This part carries a gearbox and motor above the coupling of a vertical ball screw, in clean air; 200 a year. Places are (x, y) from the screw's axis, y forward; heights from the plate below.

- Plate: x ±70, y -46 to 44. M5 threads at (±44, -37) and (±44, 16); 4 mm dowels, 6 mm proud, at (±36, -10).
- Gearbox foot, at height 48: x -33 to 36, y -36 to 24. Pilot 35.96 x 3 mm. M4 screws at (30.5, ±17), (17, -30.5), (-1, -30.5).
- Coupling: 44 mm across. Its upper hub, 29.6 mm across, ends at height 44. A 3 mm hexagon key must reach its clamp screws from the front, at heights 14.5 and 39.5.
- A flat cover at y = 25 has M3 screws at x ±30, height 23.
- Load: 16 N of weight, and an estimated 7.1 N·m about the screw in a crash.

The gearbox must sit 48 mm up, centred on the screw, with the coupling still within reach. I mill the riser from 6061-T6, since 200 a year would not pay for a casting tool.

The room inside is 50 mm wide, 3 mm clear of the coupling all round, and open to the front. It is 42 mm high because the key for the upper clamp screw reaches up to 41.2 mm. That leaves a 6 mm roof, bored 36 mm for the gearbox pilot; the upper hub ends inside this bore.

The foot is 104 mm wide to take the screws at ±44. The top needs only 75 mm for the gearbox, and the sides slope between. The M5 heads sit 29 mm up, where the slope still supports them fully.

The pilot bore and dowel holes are cut in one set-up. The dowels alone would take the crash with 7.1 / 0.072 = 99 N each.

The model, in build123d:

```python
"""Riser."""

from math import radians, tan
from build123d import *

UP, DOWN, FRONT, BACK, RIGHT, LEFT = (0, 0, 1), (0, 0, -1), (0, 1, 0), (0, -1, 0), (1, 0, 0), (-1, 0, 0)


def both(*points):
    """Each point and its mirror image in x."""
    return [(side * x, *rest) for x, *rest in points for side in (-1, 1)]


def level(points, z):
    """Points (x, y) at height z."""
    return [(x, y, z) for x, y in points]


def upright(points, y):
    """Points (x, z) in the plane at y."""
    return [(x, y, z) for x, z in points]


PITCH = {2: 0.4, 3: 0.5, 4: 0.7, 5: 0.8, 6: 1, 8: 1.25, 12: 1}  # coarse, but for M12 x 1
CLEARANCE = {3: 3.4, 4: 4.5, 5: 5.5}
COUNTERBORE = {3: 6.5, 4: 8, 5: 9.5}
DOWEL_D, DOWEL_L, DOWEL_IN = 4, 12, 6
SUNK = {3: 3.3, 4: 4.5, 5: 5.5}  # depth of a counterbore
COLUMN_BACK = -46
RISER_W, RISER_TOP_W, RISER_H, RISER_SLOPE, RISER_FRONT = 104, 75, 48, 60, 25
RISER_KNEE = RISER_H - (RISER_W - RISER_TOP_W) / 2 * tan(radians(RISER_SLOPE))
RISER_SCREWS, RISER_GRIP = both((44, -37), (44, 16)), 29
RISER_DOWELS = both((36, -10))
ROOM_X = 25
ROOM_H = 42
ROOM_R = 8.5
PILOT_D = 36
LID_SCREWS = both((30, 23))
BOX_SCREWS = [(30.5, 17), (30.5, -17), (17, -30.5), (-1, -30.5)]  # from above, where the gearbox's foot stands out beside its housing and the motor


def facing(point, out, x_dir=None):
    """A place at point, with its z along out."""
    return Plane(point, x_dir=x_dir or (FRONT if out in (LEFT, RIGHT) else RIGHT), z_dir=out).location


def places(points, out):
    return [facing(point, out) for point in points]


def outline(points, plane=Plane.XY, radius=0):
    with BuildSketch(plane, mode=Mode.PRIVATE) as sketch:
        with BuildLine():
            Polyline(points, close=True)
        make_face()
        if radius:
            fillet(sketch.vertices(), radius)
    return sketch.sketch


def symmetric(half):
    """A closed outline from its right half."""
    return half + [(-x, y) for x, y in reversed(half)]


def turn(profile, mode=Mode.ADD):
    """Revolves points (r, z) about z."""
    revolve(outline(profile, Plane.XZ), Axis.Z, mode=mode)


def holes(points, out, steps):
    """A hole at each point of the face that looks along out; steps are (diameter, depth) from its mouth."""
    with BuildPart(mode=Mode.PRIVATE) as tool:
        turn([(0, 0), *((d / 2, -depth) for d, depth in steps), (0, -steps[-1][1])])
    with Locations(*places(points, out)):
        add(tool.part, mode=Mode.SUBTRACT)


def drill(points, out, d, depth):
    holes(points, out, [(d, 0), (d, depth)])


def tap(points, out, m, depth, mouth=0):
    """Blind tapped holes, drilled three pitches deeper than their thread."""
    core, lead_in = m - PITCH[m], [(mouth, 0), (m, (mouth - m) / 2)] if mouth else [(m, 0)]
    holes(points, out, [*lead_in, (m, depth), (core, depth), (core, depth + 3 * PITCH[m])])


def counterbore(points, out, m, through, sunk=None):
    sunk = sunk or SUNK[m]
    holes(points, out, [(COUNTERBORE[m], 0), (COUNTERBORE[m], sunk), (CLEARANCE[m], sunk), (CLEARANCE[m], through)])


def ream(points, out, d, depth):
    """Blind reamed holes, with chip room under the reamer."""
    drilled = round(d - 0.2, 1)
    holes(points, out, [(d, 0), (d, depth), (drilled, depth), (drilled, depth + 1)])


def dowel_holes(points, out, pressed, depth=DOWEL_IN):
    ream(points, out, DOWEL_D, depth if pressed else DOWEL_L - depth + 0.5)


with BuildPart() as part:
    side = outline(symmetric([(RISER_W / 2, 0), (RISER_W / 2, RISER_KNEE), (RISER_TOP_W / 2, RISER_H)]), Plane.XZ.offset(-RISER_FRONT))
    extrude(side, RISER_FRONT - COLUMN_BACK, dir=BACK)
    extrude(outline(symmetric([(ROOM_X, -ROOM_X), (ROOM_X, 2 * RISER_FRONT)]), radius=ROOM_R), ROOM_H, dir=UP, mode=Mode.SUBTRACT)
    drill([(0, 0, RISER_H)], UP, PILOT_D, RISER_H)
    tap(level(BOX_SCREWS, RISER_H), UP, 4, 9)
    counterbore(level(RISER_SCREWS, RISER_H), UP, 5, RISER_H, RISER_H - RISER_GRIP)
    dowel_holes(level(RISER_DOWELS, 0), DOWN, False)
    tap(upright(LID_SCREWS, RISER_FRONT), FRONT, 3, 6)

result = part.part
```
